Cooling air for a 20 W computer enters a delivery robot through slots in its upright front wall. Rain driven at the slots must not reach the computer. Design what goes behind each group of slots. Datum: the middle of the group, on the wall's inner face.

1. Five level slots, each 80 x 4 mm with round ends, 10 mm apart.
2. The computer's front is 60 mm behind the wall.
3. To the sides, a speaker starts 80 mm inboard and a pillar 63 mm outboard. An aerial starts 105 mm above.
4. Water that gets in must run out again by itself.
5. The wall is plain plastic sheet and should get no further holes.
6. Eighty a year.

Rain comes in level and air can turn upward, so the baffle is a pocket open only to the wall and at the top. Its back stands 16 mm behind the wall and rises to 45 mm. The highest slot ends at 22, so water would have to climb 23 mm to get over.

The floor slopes down towards the wall, 4 mm in 14, and meets it at the lower edge of the lowest slot. Water drains out there without a hole of its own.

Inside it is 84 wide, 2 mm more than the slots at each end. The open top is 84 x 14 = 1176 mm², about three quarters of the slots' area.

The side walls are 4 mm thick, which gives a rim wide enough to bond to the wall; the back is 2 mm. It is printed in PA12 powder with the open side up, as eighty a year would not pay for a mould.

CAD program (OpenSCAD, mm):

```openscad
// Vent baffle. Bonded behind a group of slots: air passes over its top, and rain runs back out of the lowest slot.

$fn = 96;

HOOD_T = 2;
VENT = [80, 4];
VENTS = 5;
VENT_PITCH = 10;
BAFFLE_DEPTH = 16;
BAFFLE_TOP = 45;
eps = 0.01;

half = VENT[0] / 2 + 2;
sill = -((VENTS - 1) * VENT_PITCH + VENT[1]) / 2;

// Extrudes a side view (y, z) from x0 to x1.
module across(x0, x1) {
    translate([x0, 0, 0])
        rotate([90, 0, 90])
            linear_extrude(height = x1 - x0)
                children();
}

module baffle() {
    inner = BAFFLE_DEPTH - HOOD_T;
    floor_slope = 4 / inner;

    difference() {
        across(-half - 4, half + 4)
            polygon([
                [0, sill - 4],
                [0, BAFFLE_TOP],
                [-BAFFLE_DEPTH, BAFFLE_TOP],
                [-BAFFLE_DEPTH, sill + 2]
            ]);

        // The pocket is open at the front and the top; its floor falls towards the slots.
        across(-half, half)
            polygon([
                [eps, sill - eps * floor_slope],
                [eps, BAFFLE_TOP + eps],
                [-inner, BAFFLE_TOP + eps],
                [-inner, sill + 4]
            ]);
    }
}

baffle();
```
